A person pulls this grip to release a fibre module from a crowded switch.
- Datum: module's rear tip x 0, centreline y 0, underside z 0; millimetres.
- It is fixed to two steel forks, 0.4 thick, centred at y ±8.45, z 1.4–9.3, ending at x 80. Each has two 2 mm holes, at x 77.5, z 3.5 and 7.2.
- A cable plug, 12.4 wide and 7.7 high, axis z 5.05, stands between the forks and reaches x 107. Fingers must get at it from above and below. A 3 mm cable runs on from it.
- The grip lies beyond the plug, and must give way when the plug is changed.
- Pull: 30 N forward.
- Room: 19 wide, top below z 11.9, end before x 135.
- Colour beige; 0 to 70 °C.
- 200,000 a year.

The grip has to bend aside for the plug yet carry 30 N, so I mould it in beige TPU directly over the forks. Plastic runs through their four holes. Even sheared on one face only, it sees 30/(4 x 3.14) = 2.4 MPa.

From there two rails, 1.7 x 2.5 mm, pass the plug with 15.2 mm between them, and the frame stays open above and below for fingers. In tension the rails carry 30/(2 x 1.7 x 2.5) = 3.5 MPa.

The grip proper runs from x 111.3 to 124. It is dished 0.6 mm on both faces, which gives the fingertips a rim and leaves a web of 1.3 mm. In front of x 92 the tab follows a shallow wave. The cheeks round the forks have about 0.65 mm of plastic on each side of the steel, and the mould's parting steps down to close on the forks.

The part in FreeCAD (millimetres):

```python
"""Pull tab."""

import FreeCAD as App
import Part
from FreeCAD import Vector

length = 72
play = 0.1
sheet = 0.4
arm_y, arm_z, fork_top = 8.95, (1.4, 6.9), 9.3
jog = 0.5
fork_end = 80
key_d = 2
keys = [(77.5, 3.5), (77.5, 7.2)]
tab_x, cheek_end, grip_x, tab_end, tab_half, tab_r = 74.6, 82.1, 111.3, 124, 9.3, 4
tab_top, cheek_bottom, rail_w, rail_h, dish = 11.1, 0.8, 1.7, 2.5, 0.6
wave = [(92, tab_top), (99, 10.2), (106.5, 8.8), (114, 10.2), (tab_end + 1, 11.3)]


def prism(points, direction):
    """A closed polygon, extruded."""
    return Part.Face(Part.makePolygon(points + points[:1])).extrude(direction)


def with_mirror(shape):
    """A shape and its mirror image on the other side of the XZ plane."""
    return shape.fuse(shape.mirror(Vector(0, 0, 0), Vector(0, 1, 0)))


def cross_edge(shape, x, z):
    """The edge whose middle is nearest to x, z on the XZ plane."""
    return min(shape.Edges, key=lambda e: e.CenterOfMass.distanceToPoint(Vector(x, 0, z)))


def block(x0, x1, y, r):
    """A tall block from x0 to x1, y to either side, with its upright edges rounded."""
    box = Part.makeBox(x1 - x0, 2 * y, 2 * tab_top, Vector(x0, -y, 0))
    return box.makeFillet(r, [e for e in box.Edges if e.BoundBox.ZLength > tab_top])


def make_fork():
    """The ends of the two steel forks, which sit in the tab's cheeks."""
    y = arm_y - jog - sheet / 2
    fork = Part.makeBox(fork_end - length, sheet, fork_top - arm_z[0], Vector(length, y, arm_z[0]))
    fork = fork.makeFillet(1, [e for e in fork.Edges
                               if e.BoundBox.YLength > sheet / 2 and e.CenterOfMass.x > fork_end - 1])
    for x, z in keys:  # the tab's plastic runs through these
        fork = fork.cut(Part.makeCylinder(key_d / 2, sheet, Vector(x, y, z), Vector(0, 1, 0)))
    return with_mirror(fork)


def wave_band(top, bottom, x0=tab_x, x1=tab_end + 2):
    """The tab's wave, between two depths under its top."""
    y = tab_half + 1
    waves = []
    for drop in (top, bottom):
        points = [Vector(x, -y, z - drop) for x, z in wave]
        spline = Part.BSplineCurve()
        spline.interpolate(Points=points, InitialTangent=Vector(1, 0, 0), FinalTangent=Vector(1, 0, 0))
        waves.append([
            Part.makeLine(Vector(x0, -y, tab_top - drop), points[0]),
            spline.toShape(),
            Part.makeLine(points[-1], Vector(x1, -y, points[-1].z)),
        ])
    start, end = [
        Part.makeLine(Vector(x, -y, z - top), Vector(x, -y, z - bottom))
        for x, z in ((x0, tab_top), (x1, wave[-1][1]))
    ]
    wire = Part.Wire(waves[0] + [end] + waves[1][::-1] + [start])
    return Part.Face(wire).extrude(Vector(0, 2 * y, 0))


inner, under, slope = tab_half - rail_w, tab_top - rail_h, 0.08

dishes = (
    wave_band(-1, dish)
    .fuse(wave_band(rail_h - dish, rail_h + 1))
    .common(block(grip_x - 5, tab_end - rail_w, inner, tab_r - rail_w))
)

cheek_section = with_mirror(prism(
    [Vector(0, y, z) for y, z in [
        (inner, under + 0.5), (inner + slope, cheek_bottom),
        (tab_half - slope, cheek_bottom), (tab_half, under + 0.5)]],
    Vector(tab_end, 0, 0),
))
cheeks = prism(
    [Vector(x, -tab_half, z) for x, z in [
        (tab_x, under + 0.5), (tab_x + slope, arm_z[0] - play), (tab_x + 0.8, cheek_bottom),
        (cheek_end - slope, cheek_bottom), (cheek_end, under), (cheek_end + 2, under),
        (cheek_end + 2, under + 0.5)]],
    Vector(0, 2 * tab_half, 0),
)
cheeks = cheeks.makeFillet(0.6, [cross_edge(cheeks, cheek_end - slope, cheek_bottom)])
cheeks = cheeks.makeFillet(1.5, [cross_edge(cheeks, cheek_end, under)])
cheeks = cheeks.common(cheek_section)

tab = wave_band(0, rail_h).common(block(0, tab_end, tab_half, tab_r))
tab = tab.makeFillet(1, [cross_edge(tab, tab_x, tab_top)])
rim = [e for e in tab.Edges if e.BoundBox.XLength > 2]
tab = tab.makeFillet(0.4, rim)
tab = (
    tab.cut(dishes)
    .cut(block(0, grip_x, inner, 1))
    .fuse(cheeks)
    .cut(make_fork())
    .removeSplitter()
)

result = tab
Part.show(result)
```
